Two of these face each other across a hand-cranked bevel and turn opposite ways; they steer a classroom model. Take the point where the axes cross as datum, and measure along the half shaft. The crank's bevel has 12 teeth, module 1.5, 20° pressure angle and a 6.5 mm face, at 90°. The half shaft must turn 0.6 times for each turn of the crank. It is 12 mm in diameter with a flat 4.2 mm from its axis. From the clip's 8 mm groove it widens by a 45° cone, which starts at 4.5 mm and reaches the full diameter at 6.5 mm. A nylon thrust washer takes the back of the gear, with its face at 15.0 mm. In front, a retaining clip, 16 mm across and 1.6 mm thick, is pushed in sideways between 2.7 and 4.5 mm once the shaft is in place. Expect 0.7 N m at worst, for seconds, and 67 rpm. Greased, indoors. The yearly need is 200.

12/0.6 gives 20 teeth. At a mean radius of 12.2 mm the worst torque puts 57 N on a tooth, about 19 MPa at its root, which solid PETG bears. The gear is printed with its broad back on the bed, so the teeth rise from a full base and need no support.

The clip decides the front. It has to slide in across the axis, and the tips of the teeth reach to 4.85 mm at their inner ends. So a 16 mm hub stands up through the middle to 4.5 mm. It passes the teeth by 0.35 mm and gives the clip a flat face to bear on.

The back ends at 14.8 mm, which leaves 0.2 mm to the washer. The bore has a flat to match the shaft, with 0.3 mm of play so that it slides on by hand. It runs through the whole 10.3 mm, but the shaft's cone in front and the 0.5 mm lead-in at the back leave 7.8 mm where the full flat bears. That puts the pressure at the edge of the flat near 15 MPa, which PETG bears for seconds.

The part in build123d (millimetres):

```python
"""Steering bevel. Its hub stands just proud of the teeth, so that the clip slides in over them."""

from math import acos, atan2, cos, hypot, pi, radians, sin, tan
from build123d import *

UP = (Align.CENTER, Align.CENTER, Align.MIN)
PUSH = 0.3  # on the diameter of a keyed bore
LEAD_IN = 0.5
PRESSURE = radians(20)
BACKLASH = 0.25
BEVEL_MODULE, BEVEL_TEETH, BEVEL_PINION_TEETH, BEVEL_FACE = 1.5, 20, 12, 6.5
BEVEL_BACK, BEVEL_FRONT, BEVEL_NOSE = 14.8, 6.7, 4.5  # from the cone apex
SHAFT_D, SHAFT_FLAT = 12, 4.2  # D section
JOURNAL_D = 16  # the hub


def polar(radius, angle):
    return radius * cos(angle), radius * sin(angle)


def tooth_edges(module, teeth, root, tip, thinning, centre=0.0):
    """Both flanks and the tip of one involute tooth, from root to root."""
    base = module * teeth / 2 * cos(PRESSURE)

    def flank(radius, hand):
        roll = acos(min(base / radius, 1))
        half = (pi / 2 - thinning / module) / teeth + tan(PRESSURE) - PRESSURE - tan(roll) + roll
        return polar(radius, centre + hand * half)

    start = max(base, root)
    edges = [Edge.make_three_point_arc(flank(tip, -1), polar(tip, centre), flank(tip, 1))]
    for hand in (-1, 1):
        edges.append(Edge.make_three_point_arc(*(flank(r, hand) for r in (start, 0.6 * start + 0.4 * tip, tip))))
        if root < start:
            edges.append(Edge.make_line(flank(root, hand), flank(start, hand)))
    return edges, flank(root, -1), flank(root, 1)


def bevel_point(teeth, mate, height, scale_to=1.0):
    """(radius, distance from the apex) of a point on the back cone, height modules above the pitch cone."""
    cone = atan2(teeth, mate)
    return (scale_to * BEVEL_MODULE * (teeth / 2 + height * cos(cone)), scale_to * BEVEL_MODULE * (mate / 2 - height * sin(cone)))


BEVEL_TOE = 1 - BEVEL_FACE / (BEVEL_MODULE * hypot(BEVEL_TEETH, BEVEL_PINION_TEETH) / 2)


def bevel_gap(teeth, mate):
    """The room between two straight bevel teeth, centred on +x; the apex is the origin, the gear lies toward +z."""
    cone = atan2(teeth, mate)
    virtual = teeth / cos(cone)
    pitch = BEVEL_MODULE * virtual / 2
    root, tip, half = pitch - 1.25 * BEVEL_MODULE, pitch + 1.2 * BEVEL_MODULE, pi / virtual
    edges = [edge for hand in (-1, 1) for edge in tooth_edges(BEVEL_MODULE, virtual, root, tip, BACKLASH / 2, hand * half)[0]
             if abs(atan2(edge.center().Y, edge.center().X)) < half - 1e-6]
    ends = sorted((v for edge in edges for v in (edge @ 0, edge @ 1)), key=lambda v: v.length)
    outline = Wire([*edges, Edge.make_line(*ends[:2]), Edge.make_line(*ends[-2:])])
    back_cone = Plane((0, 0, BEVEL_MODULE * mate / 2 + pitch * sin(cone)), x_dir=(cos(cone), 0, -sin(cone)), z_dir=(sin(cone), 0, cos(cone)))
    heel = outline.moved(back_cone.location)
    return Solid.make_loft([heel.transform_geometry(Matrix([[f, 0, 0, 0], [0, f, 0, 0], [0, 0, f, 0], [0, 0, 0, 1]])) for f in (BEVEL_TOE - 0.1, 1.1)], ruled=True)


def d_face(diameter=SHAFT_D, flat=SHAFT_FLAT, play=0.0):
    """A round section with one flat toward -x."""
    with BuildSketch() as section:
        Circle((diameter + play) / 2)
        with Locations((-flat - play / 2, 0)):
            Rectangle(diameter, diameter, align=(Align.MAX, Align.CENTER), mode=Mode.SUBTRACT)
    return section.sketch


nose = BEVEL_NOSE

point = lambda height, f=1.0: bevel_point(BEVEL_TEETH, BEVEL_PINION_TEETH, height, f)
heel, toe = point(-1.4), point(-1.4, BEVEL_TOE)
with BuildPart() as bevel:
    with BuildSketch(Plane.XZ):
        Polygon((0, BEVEL_FRONT), (toe[0], BEVEL_FRONT), point(1, BEVEL_TOE), point(1), heel,
                (heel[0], BEVEL_BACK - LEAD_IN), (heel[0] - LEAD_IN, BEVEL_BACK), (0, BEVEL_BACK), align=None)
    revolve(axis=Axis.Z)
    gap = bevel_gap(BEVEL_TEETH, BEVEL_PINION_TEETH)
    with PolarLocations(0, BEVEL_TEETH):
        add(gap, mode=Mode.SUBTRACT)
    with Locations((0, 0, nose)):
        Cylinder(JOURNAL_D / 2, BEVEL_BACK - nose, align=UP)
    extrude(d_face(play=PUSH), amount=BEVEL_BACK, mode=Mode.SUBTRACT)
    chamfer(bevel.faces().sort_by(Axis.Z)[-1].inner_wires()[0].edges(), LEAD_IN)

result = bevel.part
```
